Screwed to the lower end of a drone motor's 17 mm shaft by three M3 screws on a 9.4 mm circle, this piece keeps rotor and shaft from lifting out under a pull of 490 N. It must press on the inner ring of the lower bearing, whose face stands 0.2 mm past the shaft's end and is free up to 22.8 mm diameter, where the bearing's seal begins; there are 12 mm of room below for the piece and its screw heads. It turns with the shaft in a damp, sprayed place, and 12,000 are needed a year.

All the rotor's lift passes through this piece, yet its shape can be a plain disc. At 22 mm diameter it covers the inner ring by 2.5 mm all round and stays clear of the seal.

The ring's face stands past the shaft, so the screws draw the disc against the ring alone and clamp it. Each screw takes 490/3 = 163 N of lift, about 32 MPa in an M3 thread.

The disc bends between screws and ring. With a lever of about 5 mm and 19 mm of metal left between the holes, a thickness of 4 mm keeps the stress near 50 MPa. With 3 mm screw heads it takes 7 of the 12 mm below.

I cut it by laser from 304 stainless, holes included, and tumble it so that no burr sits against the bearing. It needs no coating, and both faces are alike, so it cannot be fitted the wrong way up.

The part in CadQuery (millimetres):

```python
"""Shaft retainer."""

import cadquery as cq

SHAFT_SEAT = 22
RETAINER_T = 4
RETAINER_PCD = 9.4
CLEAR = {3: 3.4, 4: 4.5, 5: 5.5, 6: 6.6, 8: 8.4}

result = (
    cq.Workplane("XY")
    .circle(SHAFT_SEAT / 2)
    .extrude(RETAINER_T)
    .polarArray(RETAINER_PCD / 2, 0, 360, 3)
    .circle(CLEAR[3] / 2)
    .cutThruAll()
)
```
